Stepping on this lever raises a floor scrubber's squeegee. Positions are in mm from the floor under the axle, y back and z up.

- It is fixed to the rear face of a boss 22 wide and 29 high, at y 181, z 134.
- The boss swings between two plates of the rocker that tips with it. At rest they lie above z 149 and below z 119, and reach back to y 185.
- The lever tips down 7.25° about y 140, z 138. It also swings 8° sideways on the boss's pin, to latch.
- At rest it carries a foot plate, 40 long and 76 wide, whose underside is at z 154, centred on y 551 and 18.5 to the operator's right of the bar's middle.
- It passes a guide plate at y 292 to 297. Pressed, it lies on the slot's floor at z 145, and its top edge must be at z 175 for the latch.
- Pressed, it must clear a hose elbow 44 across that passes below at y 469, its top at z 198.
- At rest, cables hang above z 280.
- A 700 N step; 1,500 a year.

The hose lies where a straight lever would pass, so the bar arches over it. Pressed, the arch's underside is at z 203, 5 mm above the hose's elbow. A leg 16 mm wide then drops to the foot plate. All of this lies in one plane, so a flat laser-cut profile makes it without a bend.

Once the bar rests on the guide plate, the step acts 254 mm behind it: 700 N × 0.254 m = 178 N·m. On 8 × 30 mm that is 148 MPa in plain bending. The foot plate's middle lies 18.5 mm beside the bar, so the step also bends the leg sideways: 13 N·m, or 76 MPa on its 16 × 8 mm. The welded corner under the foot plate is worse, at an estimated 290 MPa still to be tested, so the steel is S355.

The bar is shaped to lie level in the slot when pressed, and so bears on the plate's full 5 mm. Its root is 28 mm high, within the 29 mm boss, whose 22 mm width leaves 7 mm on each side for a weld.

The part in CadQuery (millimetres):

```python
"""Squeegee pedal."""

import math
import cadquery as cq

CHASSIS_Y = (-130, 292)
WHEEL_D = 175
AXLE_Z = WHEEL_D / 2
BOSS_W = 22
BAR_T = 8
BAR_ROOT = 14
PAD_T = 4
WIPER_RANGE = (0, 8.2)
ROCKER_AT = (140, 138)
ROCKER_Z = 134
WIPER_LINK = [(66, z) for z in (AXLE_Z, 128)]
WIPER_FORK_Y = 170
WIPER_BAR_Z = (145, 175)
WIPER_PAD, WIPER_PAD_SIZE, WIPER_TOE_H = (7.5, 551, 154), (76, 40), 14
NECK_Y, NECK_Z = (514, 530), (203, 223)


def sin(a):
    return math.sin(math.radians(a))


def cos(a):
    return math.cos(math.radians(a))


def swung(point, pivot, angle):
    u, v = point[0] - pivot[0], point[1] - pivot[1]
    return (pivot[0] + u * cos(angle) - v * sin(angle), pivot[1] + u * sin(angle) + v * cos(angle))


def rocker_turn(lift):
    """The rocker's angle when the squeegee's arm is lifted by so many degrees."""
    foot = cq.Vector(*swung(WIPER_LINK[0], (0, AXLE_Z), lift)) - cq.Vector(*ROCKER_AT)
    head = cq.Vector(*WIPER_LINK[1]) - cq.Vector(*ROCKER_AT)
    corner = math.acos((foot.Length ** 2 + head.Length ** 2 - math.dist(*WIPER_LINK) ** 2) / (2 * foot.Length * head.Length))
    return math.degrees(head.getAngle(foot) - corner)


ROCKER_TURN = rocker_turn(WIPER_RANGE[1])


def pressed(*corners):
    return [(*swung(c, ROCKER_AT, -ROCKER_TURN), c[2]) for c in corners]


# Root and toe are given at rest; the run through the gate and the neck as they lie when pressed
(low, high), (front, back), (under, over) = WIPER_BAR_Z, NECK_Y, NECK_Z
(_, y, z), root, gate = WIPER_PAD, WIPER_FORK_Y + BOSS_W / 2, CHASSIS_Y[1]
toe, tip = y - WIPER_PAD_SIZE[1] / 2, y + WIPER_PAD_SIZE[1] / 2 - PAD_T

# Corners (y, z, radius)
corners = [
    (root, ROCKER_Z - BAR_ROOT, 0),
    (root + 20, ROCKER_Z - BAR_ROOT, 40),
    *pressed((gate - 42, low, 60), (gate + 35, low, 90), (front - 66, under, 60), (front, under, 30)),
    (toe - (back - front), z - WIPER_TOE_H, WIPER_TOE_H),
    (tip, z - WIPER_TOE_H, 4),
    (tip, z, 0),
    (toe, z, 0),
    *pressed((back, over, 46), (front - 72, over, 80), (gate + 28, high, 60), (gate - 50, high, 90)),
    (root + 12, ROCKER_Z + BAR_ROOT, 20),
    (root, ROCKER_Z + BAR_ROOT, 0),
]

bar = (
    cq.Workplane("YZ")
    .workplane(offset=-BAR_T / 2)
    .polyline([(u, v) for u, v, _ in corners])
    .close()
    .extrude(BAR_T)
)
for u, v, r in corners:
    if r:
        bar = bar.edges(cq.selectors.NearestToPointSelector((0, u, v))).fillet(r)

result = bar
```
